Please design the support for the servo that unlatches a drone's parachute hatch.

Datum: the servo's shaft, which is vertical, at the top of its case. The case is 35 × 15 mm and 33 mm high. The shaft is 7.5 mm from the case's left end and midway across its width; the length runs to the right. Two lugs, 2.5 mm thick, have their undersides 10.5 mm below the top and a hole 4 mm beyond each case end. The servo goes in from above.

The support hangs on the rear face of a 6 mm plywood frame, 15 mm ahead of the shaft. The frame has two 4.5 mm holes, 27 mm below the datum, 6 mm to the left and 26 mm to the right. The packed parachute starts 36 mm behind the shaft.

Peak torque is 2 N m, and landings reach 30 g. Yearly need: 200.

The load is mostly the servo's own torque. Over the 32 mm between the frame's holes, 2 N m becomes 2 / 0.032 = 63 N on each screw, which thread-forming screws in PA12 can hold. Powder printing gives shelf, flange and pilot holes in one piece at this volume.

A shelf 55 mm long and 8 mm thick surrounds the case, with 0.4 mm of play. Its top is 10.5 mm below the datum, so the lugs rest on it. The 2.3 mm pilots go right through, and 9.5 mm screws through 2.5 mm lugs find 7 mm of grip.

A flange 24 mm high hangs from the shelf against the frame. It is 7.1 mm thick: a 13 mm screw, less 6 mm of plywood, uses 7 mm of it. Its pilots are 2.8 mm.

Behind the servo the shelf keeps a lip of 2.6 mm, which closes the ring round the case. It ends 10.5 mm behind the shaft, well clear of the parachute.

The model, in FreeCAD:

```python
"""Latch bracket."""

import FreeCAD as App
import Part
from FreeCAD import Vector

LATCH_X = 703
LATCH_SERVO_Z = 62
FRAME_T = 6
FRAME_X = {"payload": 200, "tank front": 266, "wing front": 372, "wing rear": 406.2, "tank rear": 542, "bay front": 682, "bay rear": 936, "reflector": 1058, "tail": 1190}
SERVOS = {  # case length, width, height; lugs' underside below the top; y of the lugs' holes
    "standard": (40, 20, 38, 10.5, (-5, 5)), "mini": (35, 15, 33, 10.5, (0,))}
LUG_HOLE = 4


def brick(x0, x1, y0, y1, z0, z1):
    return Part.makeBox(x1 - x0, y1 - y0, z1 - z0, Vector(x0, y0, z0))


def barrel(d, start, end):
    run = Vector(*end) - Vector(*start)
    return Part.makeCylinder(d / 2, run.Length, Vector(*start), run)


def upright(d, z0, z1, x=0, y=0):
    return barrel(d, (x, y, z0), (x, y, z1))


LATCH_BRACKET_SCREWS = [(y, LATCH_SERVO_Z - 27) for y in (-6, 26)]


def lug_holes(kind):
    length, width, _, _, rows = SERVOS[kind]
    return [(x, y) for x in (-width / 2 - LUG_HOLE, length - width / 2 + LUG_HOLE) for y in rows]


def servo_window(kind, play=0.4):
    length, width = SERVOS[kind][:2]
    return brick(-width / 2 - play, length - width / 2 + play, -width / 2 - play, width / 2 + play, -60, 0)


length, width, _, lug, _ = SERVOS["mini"]
wall = LATCH_X - FRAME_X["bay front"] - FRAME_T
x0, x1 = -width / 2 - 10, length - width / 2 + 10
part = brick(x0, x1, -width / 2 - 3, wall, -lug - 8, -lug)
part = part.fuse(brick(x0, x1, width / 2 + 0.4, wall, -lug - 24, -lug)).removeSplitter()
part = part.cut([servo_window("mini")] + [upright(2.3, -lug - 8, -lug, x, y) for x, y in lug_holes("mini")])
part = part.cut([barrel(2.8, (y, wall, z - LATCH_SERVO_Z), (y, 0, z - LATCH_SERVO_Z)) for y, z in LATCH_BRACKET_SCREWS])

result = part.removeSplitter()
Part.show(result)
```
